A hub joins a pinion ring and a grease-throwing disc to a servo motor's smooth shaft. Distances are forward from the shaft's shoulder.

- Shaft: 24 k6, 50 mm long; the shoulder is 30 mm across.
- Disc: bore 32.00 mm, from 12 to 16 mm.
- Pinion ring: bore 33.00 mm, from 16 to 33 mm, tooth roots 49.8 mm across.
- Two pairs of taper locking rings, 24 × 28, each 6.0 mm long when tight. A cap with a 27.8 mm nose presses on them up to 43.5 mm. Five M6 × 16 screws on a 40 mm circle draw it with 48 kN; its 6 mm flange then lies at 47 mm and must not touch the hub.
- The mating wheel lies between 17 and 32 mm and comes within 25.4 mm of the axis.
- Beyond the wheel there is room for 60 mm diameter.
- Peak: 53 N m, reversing, and 2,060 N radial at the pinion.
- 5,000 a year, in grease.

The clamping force sets the material. It runs from the taper rings into the floor of their seat at 31.5 mm, then back through the wall to the screw threads. Just behind the head that wall is 33.07 mm outside and 28 mm inside, 243 mm², so 48 kN gives 197 MPa. Tempered 42CrMo4 carries it.

The hub is turned from bar, with bore and press seats in one chucking so that the teeth run true. The seats rise from 31 to 32.07 and 33.07 mm, so pinion and disc slide freely until they reach their own. With 0.07 mm of grip I estimate 240 N m at the pinion. The press closes the bore by about 0.04 mm, so it is made 24.08 mm and still slides on the shaft.

The 54 mm head starts at 33 mm, 1 mm past the wheel, and stops the pinion. It ends at 46.5 mm, which leaves the cap a gap of 0.5 mm.

The part in FreeCAD (millimetres):

```python
"""Hub."""

import math
import FreeCAD as App
import Part
from FreeCAD import Vector

LEAD_IN = 0.5
SHAFT_END_D = 24
DISC_Z = 12
DISC_T = 4
PINION_Z = DISC_Z + DISC_T
PINION_W = 17
CLAMP_HUB_D, HUB_Z, HUB_L = 54, PINION_Z + PINION_W, 13.5
PINION_BORE, DISC_BORE, SHANK_D, SHANK_GRIP, HUB_PLAY = 33, 32, 31, 0.07, 0.08  # the pinion's grip closes the bore by 0.04
TAPER_D = 28
TAPER_Z = 31.5
SEAM_EDGE = 0.1
CAP_SCREWS, CAP_CIRCLE, CAP_POSE = 5, 40, 183
CAP_SCREW_D = 6


def polar(radius, angle):
    return radius * math.cos(math.radians(angle)), radius * math.sin(math.radians(angle))


def half_section(corners):
    """Corners as (radius, z), to revolve about z."""
    points = [Vector(radius, 0, z) for radius, z in corners]
    return Part.Face(Part.makePolygon(points + points[:1]))


def stepped_profile(steps, way):
    """Rising steps as (radius, z) corners; way is the direction in which they rise."""
    corners = []
    for diameter, z, lead in steps:
        if corners:
            corners.append((corners[-1][0], z))
        if not corners or diameter / 2 - lead > corners[-1][0] + 0.1:
            corners.append((diameter / 2 - lead, z))
        corners.append((diameter / 2, z + way * lead))
    return corners


CAP_SCREWS_AT = [polar(CAP_CIRCLE / 2, CAP_POSE + k * 360 / CAP_SCREWS) for k in range(CAP_SCREWS)]


def hub_steps():
    return [(SHANK_D, 0, LEAD_IN), (DISC_BORE + SHANK_GRIP, DISC_Z - 1, LEAD_IN), (PINION_BORE + SHANK_GRIP, PINION_Z, LEAD_IN), (CLAMP_HUB_D, HUB_Z, 0.2)]


bore, seat, end = (SHAFT_END_D + HUB_PLAY) / 2, TAPER_D / 2, HUB_Z + HUB_L
hub = half_section([*stepped_profile(hub_steps(), 1), (CLAMP_HUB_D / 2, end - SEAM_EDGE), (CLAMP_HUB_D / 2 - SEAM_EDGE, end),
                    (seat + LEAD_IN, end), (seat, end - LEAD_IN), (seat, TAPER_Z), (bore, TAPER_Z), (bore, 0.8), (bore + 0.8, 0)]).revolve(Vector(0, 0, 0), Vector(0, 0, 1), 360)
hub = hub.cut([Part.makeCylinder(CAP_SCREW_D / 2, HUB_L, Vector(x, y, HUB_Z)) for x, y in CAP_SCREWS_AT])

result = hub
Part.show(result)
```
